One seat serves both valves of a pump cylinder. Measure from the face that the liner presses on, positive toward the outlet.

- Head bore: 41 mm up to 12 mm, then 40 mm to its floor at 28 mm. An 18 mm feed gallery crosses at 12 mm, at 5 to 7 bar.
- Liner and head each have a 24 mm chamber and, where they meet the seat, a 29 mm recess for a face seal of 24 mm bore.
- Inlet valve: a flat ring, 23.7 mm outside and 10 mm inside, closing on a face at -4 mm. Its spring presses with 12.5 N, and it must open below 2 bar.
- Outlet valve: a 90 degree cone, closing between 8 and 11 mm, with the 11 mm edge at +32 mm.

Liner and head clamp the seat with 136 kN. The liner side pulses to 1,100 bar 20 times a second; the outlet side stays there. It must not go in backwards. Quantity: 900 a year.

Hammering valves and water call for 420 stainless, turned, drilled, hardened and ground, with both sealing faces open to the wheel.

Feed water runs round a 32 mm waist, through six 4 mm cross holes and up six 4 mm holes on a 17 mm circle. A ring groove, 3.5 mm wide and 1.5 mm deep, joins them under the inlet valve. The feed then acts on 187 mm² and lifts 12.5 N at about 0.7 bar. Delivery takes the 8 mm centre bore to the conical seat.

The waist is weakest at the cross holes, where about 535 mm² remain: 136 kN makes 254 MPa. Its corners have 3 mm fillets and the inlet nose a 0.8 mm one, as the load pulses.

The body steps from 40.95 to 39.95 mm, so turned round it will not enter the smaller bore. With 0.05 mm of play in the head's bores, the body also centres the seat. Noses of 23.75 mm at both ends reach into the chambers, with 0.25 mm of play, and carry the seals.

The model, in CadQuery:

```python
"""Valve seat."""

import cadquery as cq

PLAY = 0.05
INLET_Y = 378
SEAT_Y = 366
SEAT_END = 394
CHAMBER = 24
LINER_SPIGOT = 41
SEAT_D = 40
NOSE = 4
EDGE = 0.5

SEAT_L = SEAT_END - SEAT_Y
INLET_Z = INLET_Y - SEAT_Y
NOSE_D, SPIGOT_D, BODY_D = CHAMBER - 0.25, LINER_SPIGOT - PLAY, SEAT_D - PLAY
SEAT_WAIST = (32, INLET_Z - 6, 12)  # diameter, z, width
WAIST_D, WAIST_Z, WAIST_END = SEAT_WAIST[0], SEAT_WAIST[1], SEAT_WAIST[1] + SEAT_WAIST[2]

# (diameter, z)
SEAT_OUT = [
    (NOSE_D - 2 * EDGE, -NOSE), (NOSE_D, -NOSE + EDGE), (NOSE_D, 0),
    (SPIGOT_D - 2 * EDGE, 0), (SPIGOT_D, EDGE), (SPIGOT_D, WAIST_Z),
    (WAIST_D, WAIST_Z), (WAIST_D, WAIST_END),
    (BODY_D, WAIST_END), (BODY_D, SEAT_L - EDGE), (BODY_D - 2 * EDGE, SEAT_L),
    (NOSE_D, SEAT_L), (NOSE_D, SEAT_L + NOSE - EDGE), (NOSE_D - 2 * EDGE, SEAT_L + NOSE),
]  # stepped: it goes in one way only
SEAT_IN = [(8, -NOSE), (8, SEAT_L + NOSE - 1.5), (11, SEAT_L + NOSE)]
WAIST_FILLET, NOSE_FILLET = 3, 0.8  # in the waist, and at the root of the inlet nose
SEAT_PCD, SEAT_HOLE, SEAT_HOLE_COUNT = 17, 4, 6
SEAT_GROOVE = (3.5, 1.5)  # round at its floor; joins the holes under the inlet valve, which opens at 0.7 bar
SEAT_HOLE_DEPTH, SEAT_PORT_DEPTH = INLET_Z + NOSE + 3.5, 7

seat = (
    cq.Workplane("XZ")
    .polyline([(d / 2, z) for d, z in SEAT_OUT + SEAT_IN[::-1]])
    .close()
    .revolve(360, (0, 0, 0), (0, 1, 0))
)
seat = (
    seat.edges("%CIRCLE")
    .filter(lambda e: abs(e.radius() - WAIST_D / 2) < 0.01)
    .fillet(WAIST_FILLET)
)
seat = (
    seat.edges("%CIRCLE")
    .filter(lambda e: abs(e.radius() - NOSE_D / 2) < 0.01 and abs(e.Center().z) < 0.01)
    .fillet(NOSE_FILLET)
)

holes = (
    cq.Workplane("XY", origin=(0, 0, -NOSE))
    .polarArray(SEAT_PCD / 2, 0, 360, SEAT_HOLE_COUNT)
    .circle(SEAT_HOLE / 2)
    .extrude(SEAT_HOLE_DEPTH)
)
seat = seat.cut(holes)

port = (
    cq.Workplane(cq.Plane(origin=(WAIST_D / 2, 0, INLET_Z), xDir=(0, 1, 0), normal=(-1, 0, 0)))
    .circle(SEAT_HOLE / 2)
    .extrude(SEAT_PORT_DEPTH)
)
for k in range(SEAT_HOLE_COUNT):
    seat = seat.cut(port.rotate((0, 0, 0), (0, 0, 1), k * 360 / SEAT_HOLE_COUNT))

groove = (
    cq.Workplane("XZ")
    .pushPoints([(SEAT_PCD / 2, -NOSE)])
    .slot2D(SEAT_GROOVE[0], 2 * SEAT_GROOVE[1])
    .revolve(360, (0, 0, 0), (0, 1, 0))
)
seat = seat.cut(groove)

result = seat
```
